- Joins motor, gearbox and rear cover of a sealed yacht autopilot drive, and carries off the motor's heat, about 9 W.
- Datum: the motor's front face; plus is toward the gears.
- Motor: can 35.8 mm across and 43 long, boss 13 × 4.5, two M3 threads 25 apart.
- A ring gear 41.35 mm across stands on this part at +5.8.
- Four M3 screws at radius 18.7 (45°, 135°, 225°, 315°) come from the gear side to +0.8 and clamp the gearbox. A 3 mm dowel sits at the same radius, at 29°.
- A sleeve, 46 mm bore and 50 outside, starts at +13.
- The plastic cover, also 50 outside, meets it at 0: bore 46.1, then an M45 × 1 thread from −6 to −14. Behind that its inside narrows, to 41.2 mm at −36.
- Both joints take O-rings of 1.5 mm cord.
- Salt spray outside. 5,000 a year.

Everything but the screw and dowel holes shares one axis, so I turn it from 6061, which also conducts heat.

The floor is 5.8 mm thick, which gives the tie screws 5 mm of thread. Behind it a 41 mm recess lets drills and taps run out. The motor's two screws are countersunk, clear of the gears.

Spigots of 45.9 and 45.7 mm centre sleeve and cover. Their grooves, 43.7 mm at the bottom, squeeze the O-rings by a fifth or a little more. The M45 × 1 thread has a relief groove at its end.

Salt water reaches this part right up to both O-rings, where it would pit bare 6061 and in time leak past. So I have it anodised clear, 20 µm thick, and sealed in hot water; the 10 µm usual indoors is thin for the sea. Half of the layer grows outward. That adds 0.02 mm to a diameter, which the spigots and grooves can spare, but 0.04 mm to the pitch diameter of the M45 × 1 thread, which is cut that much smaller beforehand. The dowel hole and the four tie threads lie in the dry, and are plugged meanwhile to keep their fits.

The heat decides the rest. The skirt runs on round the can to −34 as a jacket, 36.2 mm in the bore and 1.9 thick. That leaves 0.2 mm for thermal paste: 9 W through about 34 cm² of it, at 1 W/m K, costs only half a degree. Across the same gap filled with air it would cost some 20.

CAD program (OpenSCAD, mm):

```openscad
// Motor adapter, anodised 0.02 thick with its dowel hole and tie threads plugged.

$fn = 192;
eps = 0.01;

BODY_D = 50;
BRIGHT_TOP = 13;
SPIGOT_D = 45.9;
SPIGOT_L = 5;
SKIRT_D = 45.7;
SKIRT_L = 12.5;
// grooves for O-rings of 1.5 cord
GLAND_D = 43.7;
GLAND_W = 2;
GLAND_LAND = 1.2;
COVER_THREAD = 45;
COVER_THREAD_L = 6;
RELIEF_W = 2;
RELIEF_DEEP = 0.8;
LEAD_IN = 0.4;
// a recess, into which drills and taps run out
MOTOR_ROOM_D = 41;
MOTOR_ROOM_L = 4.15;
FLOOR_TOP = 5.8;
// the skirt runs on round the motor's can, and takes its heat through thermal paste
JACKET_D = 40;
JACKET_BORE = 36.2;
JACKET_L = 34;
TIE_R = 18.7;
TIE_ANGLES = [45, 135, 225, 315];
M3_CLEAR = 3.4;
M3_SINK_D = 6.72;
M3_SINK_DEEP = 0.3;
DOWEL_ANGLE = 29;
DOWEL_SEAT_D = 2.99;
MOTOR_BOSS_D = 13;
MOTOR_SCREW_X = 12.5;
RING_SEAT_D = 41.5;

r = SPIGOT_D / 2;
end = BRIGHT_TOP + SPIGOT_L;
relief = COVER_THREAD_L - SKIRT_L;
thread_r = COVER_THREAD / 2;
skirt_r = SKIRT_D / 2;
jacket_r = JACKET_D / 2;
bore_r = JACKET_BORE / 2;

// Half section (r, z) of the round body.
module section() {
    polygon([
        [MOTOR_BOSS_D / 2 + 0.05, 0],
        [MOTOR_ROOM_D / 2, 0],
        [MOTOR_ROOM_D / 2, -MOTOR_ROOM_L],
        [bore_r, -MOTOR_ROOM_L],
        [bore_r, LEAD_IN - JACKET_L],
        [bore_r + LEAD_IN, -JACKET_L],
        [jacket_r - LEAD_IN, -JACKET_L],
        [jacket_r, LEAD_IN - JACKET_L],
        [jacket_r, -SKIRT_L],
        [thread_r - RELIEF_DEEP, -SKIRT_L],
        [thread_r, RELIEF_DEEP - SKIRT_L],
        [thread_r, relief + RELIEF_W],
        [skirt_r, relief + RELIEF_W + LEAD_IN],
        [skirt_r, 0],
        [BODY_D / 2 - LEAD_IN / 2, 0],
        [BODY_D / 2, LEAD_IN / 2],
        [BODY_D / 2, BRIGHT_TOP - LEAD_IN / 2],
        [BODY_D / 2 - LEAD_IN / 2, BRIGHT_TOP],
        [r, BRIGHT_TOP],
        [r, end - LEAD_IN],
        [r - LEAD_IN, end],
        [RING_SEAT_D / 2 + LEAD_IN, end],
        [RING_SEAT_D / 2, end - LEAD_IN],
        [RING_SEAT_D / 2, FLOOR_TOP],
        [MOTOR_BOSS_D / 2 + 0.05, FLOOR_TOP]
    ]);
}

// Half section of a groove, open to the outside.
module groove(root_d, z, width) {
    translate([root_d / 2, z])
        square([r + eps - root_d / 2, width]);
}

// A hole through the floor.
module floor_hole(d) {
    translate([0, 0, -eps])
        cylinder(d = d, h = FLOOR_TOP + 2 * eps);
}

module motor_screw_hole() {
    sink_r = M3_SINK_D / 2 + M3_SINK_DEEP;
    floor_hole(M3_CLEAR);
    translate([0, 0, FLOOR_TOP - sink_r])
        cylinder(r1 = 0, r2 = sink_r + eps, h = sink_r + eps);
}

difference() {
    rotate_extrude()
        difference() {
            section();
            groove(GLAND_D, BRIGHT_TOP + GLAND_LAND, GLAND_W);
            groove(GLAND_D, -GLAND_LAND - GLAND_W, GLAND_W);
            groove(COVER_THREAD - 2 * RELIEF_DEEP, relief, RELIEF_W);
        }

    for (angle = TIE_ANGLES)
        rotate([0, 0, angle])
            translate([TIE_R, 0, 0])
                floor_hole(3);

    rotate([0, 0, DOWEL_ANGLE])
        translate([TIE_R, 0, 0])
            floor_hole(DOWEL_SEAT_D);

    for (x = [-MOTOR_SCREW_X, MOTOR_SCREW_X])
        translate([x, 0, 0])
            motor_screw_hole();
}
```
